An excavator's hook-and-wedge coupler picks up a grab by two cheeks. This is the right one.

Datum: the grab's axis of rotation and the head's underside, y rearward, z up.

- Coupler: 338 mm wide, 1 mm of play wanted on each side. Its 65 mm round bosses sit at (-277, 499) and, 445 mm away, on a line falling 27 degrees to the rear. Its wedge presses up against the sloping face under the cheek's horn, behind the rear seat, and so locks the grab on.
- Between the cheeks hangs a box 400 mm wide, so wider than the coupler. Its top is level at z = 405 back to y = -200, then falls 27 degrees.
- The box's front wall is 8 mm thick; its rear face starts at y = -333 and leans 4 degrees forward. It supports the cheek's front end, 374 mm up.
- Load: about 50 kN at each boss when the carrier pushes.
- Mass matters: the grab hangs at the boom's end.
- Coupled and dropped daily, outdoors.
- 150 a year.

Three things must be accurate: the boss seats, their distance and the wedge face under the horn. The rest is outline. So I flame-cut the cheek from 60 mm S355, then mill hook and rear seat in one set-up to a 33 mm radius, half a millimetre over the boss. At 50 kN a seat bears about 13 MPa. The wedge face I cut with a little to spare, and dress it to a coupler gauge once both cheeks are welded on, so that the wedge grips both alike.

The inner face stands 170 mm from the middle, but the box reaches 200 mm. Below the box's top line I therefore mill a rebate 30 mm deep, into which the box fits. The cheek keeps its full 60 mm at hook and seat, and the thinner part saves mass.

Three pockets in the inner face save some 2.5 kg more. The one in the rear leg is 20 mm deep and leaves 10 mm; the two on either side of the rear seat are 45 mm deep and leave 15 mm. They are closed outside, so dirt and knocks find a plain face.

An arch below joins the front end to the rear leg. There is also a 62 mm through hole in the upper part. Outer edges get a 2 mm chamfer, and the plate is warmed before welding.

CAD program (CadQuery, mm):

```python
"""Right cheek. x runs rearward and y up, from the brief's datum; z = 0 is the middle of the plate, and its inner face looks toward -z."""

from math import asin, atan2, cos, degrees, dist, radians, sin
import cadquery as cq


def polar(r, angle, at=(0, 0)):
    return at[0] + r * cos(radians(angle)), at[1] + r * sin(radians(angle))


def heading(a, b):
    return degrees(atan2(b[1] - a[1], b[0] - a[0]))


FIXTURE_HOLE = 6.6
COUPLER_W, COUPLER_PITCH, COUPLER_BOSS, COUPLER_SLOPE, COUPLER_PLAY = 338, 445, 65, -27, 1
HEAD_X = 200
STEP_R = 40
CHEEK_T, CHEEK_EDGE, CHEEK_HOLE_AT, CHEEK_HOLE, CHEEK_FOOT = 60, 2, (-36, 384), 62, 30
POCKET_W, POCKET_FLOOR, LEG_POCKET_FLOOR = 38, 15, 10  # three pockets lighten each cheek from inside
LEG_POCKET, LOBE_POCKET, HORN_POCKET = ((168, 158), 90, 52), ((28, 324), -27, 38), ((204, 266), 27, 50)  # middle, angle, length between centres
HOOK_AT, SEAT_R, HOOK_R, HOOK_H = (-277, 499), (COUPLER_BOSS + COUPLER_PLAY) / 2, 86, 501
CHEEK_FIXTURE = [(-330, 425), (200, 302)]  # hold the cheek while it is milled
WALL_Y = -333
WALL_T = 8
WALL_LEAN = 4
WALL_SHOULDER = 374
COVER_H = 405
COVER_KNEE = -200
COVER_ANGLE = 27
CHEEK_IN = COUPLER_W / 2 + COUPLER_PLAY
REAR_SEAT_AT = polar(COUPLER_PITCH, COUPLER_SLOPE, HOOK_AT)
WALL_TOP_BACK = polar(WALL_SHOULDER, 90 + WALL_LEAN, (WALL_Y, 0))
WALL_TOP_FRONT = polar(WALL_T, 180 + WALL_LEAN, WALL_TOP_BACK)
HOOK_BACK = polar(HOOK_R - WALL_T, WALL_LEAN, polar(HOOK_H, 90 + WALL_LEAN, (WALL_Y, 0)))  # the hook runs on from the front wall without a step
ARCH = [(*WALL_TOP_BACK, 0), (-245, 252, -120), (0, 204, -60), (79, 90, -60), (140, CHEEK_FOOT, 0)]
REAR_SEAT, HOOK = [(*REAR_SEAT_AT, -SEAT_R)], [(-245, 502, -60), (*HOOK_AT, -SEAT_R)]
CHEEK = [
    (*WALL_TOP_FRONT, 0), *ARCH, (190, CHEEK_FOOT, 0), (228, 205, -28), (250, 272, 27), (222, 306, 12), (186, 308, 10),
    *REAR_SEAT, (-40, 338, 114), (-185, 503, -80), *HOOK, (-212, 530, 8), (*HOOK_BACK, HOOK_R),
]
REBATE_T, STEP = HEAD_X - CHEEK_IN, [(WALL_Y - CHEEK_T, COVER_H), (COVER_KNEE, COVER_H), polar(COUPLER_PITCH + CHEEK_T, -COVER_ANGLE, (COVER_KNEE, COVER_H))]
POCKETS = [(*LEG_POCKET, REBATE_T, CHEEK_T - LEG_POCKET_FLOOR), *[(*pocket, 0, CHEEK_T - POCKET_FLOOR) for pocket in (LOBE_POCKET, HORN_POCKET)]]

INNER_FACE = cq.Plane(origin=(0, 0, -CHEEK_T / 2))


def belt(rollers):
    """An outline that runs anticlockwise round rollers (x, y, r): r > 0 bulges, r < 0 is hollow, 0 is a corner."""
    spans = []
    for a, b in zip(rollers, rollers[1:] + rollers[:1]):
        way = heading(a, b) - degrees(asin((b[2] - a[2]) / dist(a[:2], b[:2])))
        spans.append((polar(a[2], way - 90, a), polar(b[2], way - 90, b)))
    outline = cq.Workplane(INNER_FACE).moveTo(*spans[0][0])
    for (_, end), (onward, _), (_, _, r) in zip(spans, spans[1:] + spans[:1], rollers[1:] + rollers[:1]):
        outline = outline.lineTo(*end)
        if r:
            outline = outline.tangentArcPoint(onward, relative=False)
    return outline.close()


rebate = (
    cq.Workplane(INNER_FACE)
    .polyline([(STEP[0][0], 0), (STEP[-1][0], 0), *reversed(STEP)])
    .close()
    .extrude(REBATE_T)
    .edges(cq.selectors.NearestToPointSelector((*STEP[1], (REBATE_T - CHEEK_T) / 2)))
    .fillet(STEP_R)
)

cheek = (
    belt(CHEEK)
    .moveTo(*CHEEK_HOLE_AT)
    .circle(CHEEK_HOLE / 2)
    .extrude(CHEEK_T)
    .faces("|Z")
    .edges()
    .chamfer(CHEEK_EDGE)
    .cut(rebate)
)
for middle, angle, length, mouth, floor in POCKETS:
    pocket = (
        cq.Workplane("XY", origin=(*middle, mouth - CHEEK_T / 2))
        .slot2D(length + POCKET_W, POCKET_W, angle)
        .extrude(floor - mouth)
    )
    cheek = cheek.cut(pocket)

openings = cheek.faces("<Z").val().innerWires()
pocket_edges = [edge for wire in openings if any(e.geomType() == "LINE" for e in wire.Edges()) for edge in wire.Edges()]
cheek = cheek.newObject(pocket_edges).chamfer(CHEEK_EDGE)

fixture_holes = cq.Workplane(INNER_FACE).pushPoints(CHEEK_FIXTURE).circle(FIXTURE_HOLE / 2).extrude(CHEEK_T)
result = cheek.cut(fixture_holes)
```
